In a 230 V servo motor, this part keeps the copper of a coil off one flank of its steel tooth. The flank is 65.8 mm long and 9.05 mm high, between the tooth's shoe and the yoke. The shoe overhangs the flank by 1.1 mm, and the next tooth's half of the slot begins 2.3 mm from the flank at the shoe and 4.75 mm at the yoke. Plastic caps continue the flank past both ends of the steel, straight for 2 mm. The first wires press against the liner, which may take up to 0.3 mm of the slot. Insulation class F applies. Each motor needs 24, so 240,000 a year.

The slot gives away only 0.3 mm, so a moulded wall is out. I use a 0.25 mm class F laminate with a PET film core and aramid faces, cut on a steel-rule die and folded hot into a channel.

The web covers the full 9.05 mm flank. The leg along the yoke is 4.6 mm, just inside the half-slot. The leg under the shoe is 1.8 mm, so it stands 0.7 mm past the shoe's edge and lengthens the path from copper to steel.

At 69.8 mm the liner is 4 mm longer than the stack and laps each cap by 2 mm. Without that lap, a wire could find bare steel at the joint between cap and stack. The folds are rounded to 0.5 mm outside.

CAD program (build123d, mm):

```python
"""Slot liner. A channel of film that lines one side of a tooth; its web lies on z = 0, its length runs along y."""

from build123d import *

SHEET = 0.35
SHEETS = 188
STACK = SHEET * SHEETS
SHOE_AT = 17.65
YOKE_AT = 26.7
SLOT_R = 0.5
LINER_T, LINER_YOKE, LINER_SHOE, LINER_LAP = 0.25, 4.6, 1.8, 2  # the liner laps each cap
LINER_L = STACK + 2 * LINER_LAP


def outline(points):
    with BuildSketch() as sketch:
        with BuildLine():
            Polyline(*points, close=True)
        make_face()
    return sketch.sketch


web = YOKE_AT - SHOE_AT
with BuildPart() as part:
    with BuildSketch(Plane.XZ) as sketch:
        add(outline([(0, 0), (web, 0), (web, LINER_YOKE), (web - LINER_T, LINER_YOKE), (web - LINER_T, LINER_T), (LINER_T, LINER_T), (LINER_T, LINER_SHOE), (0, LINER_SHOE)]))
        fillet(sketch.vertices().group_by(Axis.Y)[1], SLOT_R - LINER_T)
        fillet(sketch.vertices().group_by(Axis.Y)[0], SLOT_R)
    extrude(amount=LINER_L / 2, both=True)

result = part.part
```
